I need the piece that joins a robot's forearm to its first wrist joint; 200 a year. Both lie on one axis. Take the joint's face as zero, positive toward the forearm.

The joint has a socket 65 mm in diameter, from -3 to +6. In its floor sits a 3 mm dowel at radius 27, which stands out 4 mm, and eight countersunk M3 screws come in radially at +2.5, the first 22.5° from the dowel. A band round the socket ends at +6.5, 80 mm across.

The forearm is a tube 76 mm outside, 69 inside for 27 mm from its end, which lies at +9. Eight more M3 screws come in through it at +20, one of them in line with the dowel.

Leads with their plugs pass through the middle, from an opening of 24 x 22 mm that lies 5 mm off the axis. Expect 50 N m, bending or twisting. It must come apart again for service.

Everything here is round and on one axis, so it is turned from 6061 bar, and both fits come out true to each other.

The joint's end is 64.94 mm across and the forearm's 68.94, each 0.06 under its socket, so both slide in by hand. Between them a flange tapers from 78 to 76 mm: it stops the tube at +9 and meets its outside flush. The forearm end runs 26 mm into the tube. Both fits have slack, so the screws take the bending before the fits do: the worst one gets 4 x 50 / (8 x 0.065) = 385 N at the joint, and 360 N at the forearm. That is 77 N/mm² of shear in an M3 screw, which steel bears easily.

The bore is 46 mm at the joint, which clears the whole cable opening, and widens to 61 mm. That leaves a 4 mm wall, which 50 N m loads with only 4 N/mm². Both rings of M3 threads run right through. In twist, each forearm screw takes 50 / 0.0345 / 8 = 180 N.

The part in OpenSCAD (millimetres):

```openscad
// Wrist spigot.

$fn = 192;

SLIP = 0.06;
EDGE = 0.3;
LEAD_IN = 0.5;

port_d = 78;
band_z1 = 6.5;
collar_bore = 65;
collar_z0 = -3;
collar_z1 = 6;
collar_screws = 8;
collar_screws_first = 22.5;  // the angle of the first
collar_screw_d = 3;
dowel_d = 3;
dowel_length = 8;
dowel_r = 27;
face_bore = 46;

COLLAR_SCREWS_Z = 2.5;
SPIGOT_LENGTH = 26;
SPIGOT_BORE = 61;
SPIGOT_FLANGE = 9;
FOREARM_D = 76;
FOREARM_SEAT = 69;
FOREARM_BAND = [4, 18];  // from the tube's end
FOREARM_SCREWS = 8;
FOREARM_SCREW_D = 3;
FOREARM_SCREWS_Z = (FOREARM_BAND[0] + FOREARM_BAND[1]) / 2;

// The half section, to be revolved about z.
module wrist_spigot_outline() {
    bore = face_bore / 2;
    rim = (collar_bore - SLIP) / 2;
    seat = (FOREARM_SEAT - SLIP) / 2;
    spigot_bore = SPIGOT_BORE / 2;
    top = SPIGOT_FLANGE + SPIGOT_LENGTH;
    flange = [port_d / 2, band_z1];
    slope = [FOREARM_D / 2, SPIGOT_FLANGE] - flange;

    polygon([
        [bore, collar_z0 + LEAD_IN],
        [bore + LEAD_IN, collar_z0],
        [rim - LEAD_IN, collar_z0],
        [rim, collar_z0 + LEAD_IN],
        [rim, band_z1],
        flange - [EDGE, 0],
        flange + EDGE * slope / norm(slope),
        [FOREARM_D / 2, SPIGOT_FLANGE],
        [seat, SPIGOT_FLANGE],
        [seat, top - 1],
        [seat - 1, top],
        [spigot_bore + EDGE, top],
        [spigot_bore, top - EDGE],
        [spigot_bore, SPIGOT_FLANGE + 3],
        [bore, collar_z1]
    ]);
}

// A circle of threads that run inward from radius r.
module radial_holes(count, first, r, z, d, depth) {
    for (k = [0 : count - 1])
        rotate([0, 0, first + k * 360 / count])
            translate([r + 1, 0, z])
                rotate([0, -90, 0])
                    cylinder(d = d, h = depth + 1);
}

// A reamed blind hole that ends in the drill's point.
module dowel_hole() {
    r = (dowel_d + 0.02) / 2;
    drill_d = 2.8;
    reamed = dowel_length / 2 + 0.5;
    depth = reamed + 0.6;

    translate([dowel_r, 0, collar_z0])
        rotate_extrude()
            polygon([
                [0, -1],
                [r, -1],
                [r, reamed],
                [drill_d / 2, reamed],
                [drill_d / 2, depth],
                [0, depth + 0.3 * drill_d]
            ]);
}

// For the wrist's collar, and for the forearm.
module wrist_spigot_holes() {
    dowel_hole();
    radial_holes(collar_screws, collar_screws_first, collar_bore / 2, COLLAR_SCREWS_Z,
                 collar_screw_d, (collar_bore - face_bore) / 2 + 0.3);
    radial_holes(FOREARM_SCREWS, 0, FOREARM_SEAT / 2, SPIGOT_FLANGE + FOREARM_SCREWS_Z,
                 FOREARM_SCREW_D, 5);
}

module wrist_spigot() {
    difference() {
        rotate_extrude() wrist_spigot_outline();
        wrist_spigot_holes();
    }
}

wrist_spigot();
```
